A measuring wheel, 40 mm across, rolls along a track to report a vehicle's travel. Its shaft runs between two side plates under a sliding block. Yours is the plate that also holds the encoder; 400 a year.

Origin: the shaft's axis, on the plate's inner face; y points outward. The block's underside is 43 mm up and ends at y 6. It has M3 clearance holes at x ±6, y 2.5 and 3 mm dowels that stand out 4 mm at x ±13, y 3. The shaft is 6 mm and runs in a ball bearing of 6 × 13 × 5 mm, flush with the inner face. It goes on outward into a hollow-shaft encoder of 38 mm diameter. A spring tether keeps the encoder from turning; its M3 screws are at (17.4, 15.1) and (−17.4, −15.1), in x and height.

The wheel bears up to 27 N, shared by both plates. The track lies 20 mm below the axis.

With forces this small, the plate is sized by what must fit in it. It is milled from 6061 and 6 mm thick, which brings it flush with the block.

The bearing seat is 12.99 mm wide and 5 mm deep, a light press from the inner side. The last millimetre narrows to 11 mm, a shoulder that stops the bearing and still lets the shaft through.

Outline: 43 mm wide, to leave metal round the tether's two M3 threads, and reaching 18.5 mm below the axis. That covers the lower thread and stays 1.5 mm off the track.

The top edge has two M3 threads, 7 mm deep, and two dowel holes of 3.05 mm. The dowels place the plate and the screws only hold it, so the shaft stays square to the travel. The price of the thin plate is 1 mm of metal between screw thread and inner face. I accept that at this load, but the screws must be tightened with care.

The part in build123d (millimetres):

```python
"""Encoder cheek. Origin on the shaft's axis, on the inner face; the outer face looks to +y and takes the encoder.
With encoder = False the program builds the opposite side plate, which carries a tray instead."""

import math
from build123d import *

Y = Vector(0, 1, 0)
Z = Vector(0, 0, 1)
BASE = (Align.CENTER, Align.CENTER, Align.MIN)
PITCH = {2: 0.4, 3: 0.5, 4: 0.7, 5: 0.8, 6: 1, 8: 1.25}
BEARINGS = {"685": (5, 11, 5), "686": (6, 13, 5), "608": (8, 22, 7), "6901": (12, 24, 6), "6004": (20, 42, 12)}
GRIP = 0.01  # the seats of outer rings are so much under size, M7
DOWEL_D = 3
DOWEL_FREE = 3.05
CARRIAGE_Z = 63
CHEEK_Y, CHEEK_T = 16, 6
CHEEK_SCREW_X = 6
CHEEK_SCREW_Y = 18.5
CHEEK_DOWEL_X = 13
MEASURE_D = 40
MEASURE_Z = MEASURE_D / 2
TETHER_R = 23
TETHER_ANGLE = 41
TRAY_SCREW = (10, 36)


def pm(*values):
    """Each value with both signs."""
    return [sign * v for v in values for sign in (-1, 1)]


def grid(xs, ys, zs):
    """All points with these coordinates; each is a number or a list."""
    xs, ys, zs = (v if isinstance(v, (list, tuple)) else [v] for v in (xs, ys, zs))
    return [(x, y, z) for x in xs for y in ys for z in zs]


def outline(corners):
    """A face through corners (x, y) or (x, y, radius)."""
    points = [c[:2] for c in corners]
    if sum(a[0] * b[1] - b[0] * a[1] for a, b in zip(points, points[1:] + points[:1])) < 0:
        points.reverse()
    face = Face(Wire.make_polygon(points))
    for c in corners:
        if len(c) > 2:
            face = face.fillet_2d(c[2], [face.vertices().sort_by_distance((*c[:2], 0))[0]])
    return face


def holes(points, way, d, depth):
    with Locations(*(Plane(p, z_dir=way) for p in points)):
        Cylinder(d / 2, depth, align=BASE, mode=Mode.SUBTRACT)


def tapped(points, way, d, depth):
    """Blind threads, drilled three pitches deeper."""
    holes(points, way, d, depth)
    holes(points, way, d - PITCH[d], depth + 3 * PITCH[d])


def dowel_holes(points, way, d, depth):
    """Blind and reamed, drilled 1 deeper."""
    holes(points, way, d, depth)
    holes(points, way, DOWEL_D - 0.2, depth + 1)


ENCODER_EARS = [(r * math.cos(math.radians(TETHER_ANGLE)), r * math.sin(math.radians(TETHER_ANGLE))) for r in pm(TETHER_R)]
encoder = True

half, top = 21.5 if encoder else 16.5, CARRIAGE_Z - MEASURE_Z
foot = -18.5 if encoder else -14
_, seat_d, seat_w = BEARINGS["686"]
with BuildPart() as part:
    extrude(Plane.XZ * outline([(-half, top), (half, top), (half, foot, 2), (-half, foot, 2)]), CHEEK_T, dir=Y)
    holes([(0, 0, 0)], Y, seat_d - 2, CHEEK_T)
    holes([(0, 0, 0)], Y, seat_d - GRIP, seat_w)
    tapped(grid(pm(CHEEK_SCREW_X), CHEEK_SCREW_Y - CHEEK_Y, top), -Z, 3, 7)
    dowel_holes(grid(pm(CHEEK_DOWEL_X), CHEEK_T / 2, top), -Z, DOWEL_FREE, 5)
    holes([(x, 0, z) for x, z in ENCODER_EARS] if encoder else grid(pm(TRAY_SCREW[0]), 0, TRAY_SCREW[1] - MEASURE_Z), Y, 3, CHEEK_T)

result = part.part
```
